Inside a printer's nitrogen filter box, two cartridges slide in from one open side, and each needs a shelf below it, sealed by a foam frame, and a second above it that holds it down against the foam. From the corner between back and side wall, the box is 278 mm deep to its open side and 134 mm wide inside, with a 2 mm bend radius in that corner, a square corner between the back and the other side wall and, at the open side, both side walls bent outward with an outside radius of 4 mm; a cartridge fills this plan to within 1 mm, gas passes only through its middle, 240 × 98 mm, starting 18 mm from both walls, the foam is 12 to 14 mm wide and begins 3 mm from the walls, and the cover's gasket presses on the lower shelf's edge at the open side. A cartridge weighs up to 1.5 kg and the squeezed foam pushes with an estimated 100 N; one design should serve all four places, 1,200 a year.

Carrying a cartridge and holding one down both take a flat frame, so one shape does for all four. It's laser-cut from 2 mm DC01 sheet, welded to the box's back and one side wall, and powder-coated with it.

Outside it measures 278 × 134 mm, the full plan of the box. The welds shut two edges; the third only butts against its wall, and the leak there has to be tested. The front edge is level with the open side, where the cover's gasket shuts the lower shelves, except at their two front corners. Corners of 2.5 mm clear the bend in the box, but at the front they and the walls' outward bends leave a hole of about 4.8 mm² on each side, and in the box's square back corner they leave one of about 1.3 mm². All three would let gas past the cartridge. On the lower shelves silicone sealant fills them, at the front flush with the open side. It's put in after coating and before the cartridges go in, and cures before the cover goes on, or the gasket would stick to it.

The opening is 240 × 98 mm, exactly the part of the cartridge that passes gas. A smaller one would throttle it. The ledge that remains is 18 mm wide, and 20 mm at the open side, so the foam lies wholly on metal.

How far its unwelded bars give under the foam has to be tested too.

CAD program (FreeCAD, mm):

```python
"""Filter shelf.

x and y are the printer's own: the corner between the box's back and side wall lies at x = 482, y = 539.
x runs toward the open side, and z = 0 is the shelf's upper face.
"""

import FreeCAD as App
import Part
from FreeCAD import Vector


def prism(x, y, z, r):
    """A box over three spans, with its upright edges rounded."""
    box = Part.makeBox(x[1] - x[0], y[1] - y[0], z[1] - z[0], Vector(x[0], y[0], z[0]))
    upright = [e for e in box.Edges if abs(e.Vertexes[0].Z - e.Vertexes[1].Z) > 1e-6]
    return box.makeFillet(r, upright)


def wider(span, by):
    return span[0] - by, span[1] + by


FILTER_X = (480, 760)
FILTER_Y = (537, 675)

# On the lower shelves, silicone sealant fills the holes at both front corners and in the box's square back corner
shelf = prism((FILTER_X[0] + 2, FILTER_X[1]), wider(FILTER_Y, -2), (-2, 0), 2.5)
opening = prism(wider(FILTER_X, -20), wider(FILTER_Y, -20), (-2, 0), 5)

result = shelf.cut(opening)
Part.show(result)
```
